Once its leads are undone, a drone's motor must lift off its wing together with this plate, using only a screwdriver from the propeller side. Two per craft, ten craft a year.

Datum: the centre of the motor's seat, Z along the thrust.
- Motor: 27.7 mm in diameter, warm in use. Four M3 threads, 4.2 mm deep, on 16 and 19 mm circles. Its winding starts at Z 4.6. The shaft's end, with a 5.2 mm clip, stands out 2 mm below the seat.
- Two mounts on the wing have flat tops at Z −3.6, with pilot holes for 2.2 mm tapping screws at X ±13.25, Y ±11.3. Each mount begins 11 mm from the centre in X; the gap between them is free down to Z −8.5.
- The wing stands up beside the motor wherever |X| is over 15 and |Y| under 8.1.
- Loads: 8 N along Z, 20 N along X, 0.115 N m about Z; while the craft spins, also 0.37 N m about X, the propeller's gyroscopic moment.

The motor's screws go in from below, on the bench; the plate's own screws must then be reachable past the motor. At X 13.25, Y 11.3 their 4.2 mm heads start 15.3 mm from the centre, clear of the 13.85 mm can.

The plate is 40 × 30 mm and 3.6 mm thick, to fill the height above the mounts. Its middle, 21.8 mm wide, is 4.5 mm thick and drops between them, so the 20 N outward load bears on a shoulder and not on the screws alone. End notches 16.4 mm wide clear the wing. The gyroscopic moment tips the plate about one long edge; the two screws on the far side, 26.3 mm away, then take 7 N each, which is little for a 2.2 mm tapping screw.

Counterbores leave 2.7 mm under the motor screws' heads. An M3 × 6 then enters the motor by 3.3 mm and ends 1.3 mm short of the winding. A 7 mm hole clears the shaft's clip.

ASA takes the motor's warmth. It is printed solid, with the motor's seat on the bed, which makes that face flat.

The model, in build123d:

```python
"""Motor plate. Origin on the motor's seat."""

import math
from build123d import *

LAYER = 8
TAPE_T = 0.05
FACE = LAYER + 2 * TAPE_T           # half the wing's thickness: its foam, and two layers of the tape that covers it
NOTCH_W = 30
LEAD_IN = 0.4
MOUNT_W = 40
MOUNT_D = 30
MOUNT_PLAY = 0.1
MOUNT_LEG_W = 9
DECK_T, DECK_PILOT_T, DECK_HOLE = 3.6, 4.5, 7                               # the plate's thick middle drops between the mounts
DECK_FLOOR, DECK_BORE = 2.7, 6                                              # an M3 x 6 ends 1.3 short of the winding
DECK_SCREW, DECK_SCREW_Z, DECK_SCREW_BORE = (13.25, 11.3), -1.8, 4.6        # beside the wing, where a driver reaches
MOTOR_SCREWS = [(r * math.cos(math.radians(a)), r * math.sin(math.radians(a)))
                for r, a in ((9.5, 45), (8, 135), (9.5, 225), (8, 315))]    # 16 and 19 mm M3 motor pattern
M2_CLEAR, M3_CLEAR = 2.4, 3.4
DOWN = (Align.CENTER, Align.CENTER, Align.MAX)


def both_ways(*points):
    """The points, and the same turned half a turn."""
    return [*points, *((-x, -y) for x, y in points)]


with BuildPart() as plate:
    with BuildSketch() as shape:
        Rectangle(MOUNT_W, MOUNT_D)
        fillet(shape.vertices(), 1)
        with Locations(*both_ways((MOUNT_W / 2, 0))):
            Rectangle(MOUNT_W - NOTCH_W + 2 * MOUNT_PLAY, 2 * (FACE + MOUNT_PLAY), mode=Mode.SUBTRACT)
    extrude(amount=-DECK_T)
    Box(MOUNT_W - 2 * (MOUNT_LEG_W + MOUNT_PLAY), MOUNT_D, DECK_PILOT_T, align=DOWN)
    chamfer(plate.edges().filter_by(Axis.Y).group_by(Axis.Z)[0], LEAD_IN)
    Hole(DECK_HOLE / 2)
    with Locations(*[Pos(x, y, -DECK_PILOT_T) * Rot(180, 0, 0) for x, y in MOTOR_SCREWS]):
        CounterBoreHole(M3_CLEAR / 2, DECK_BORE / 2, DECK_PILOT_T - DECK_FLOOR)
    with GridLocations(2 * DECK_SCREW[0], 2 * DECK_SCREW[1], 2, 2):
        CounterBoreHole(M2_CLEAR / 2, DECK_SCREW_BORE / 2, -DECK_SCREW_Z)

result = plate.part
```
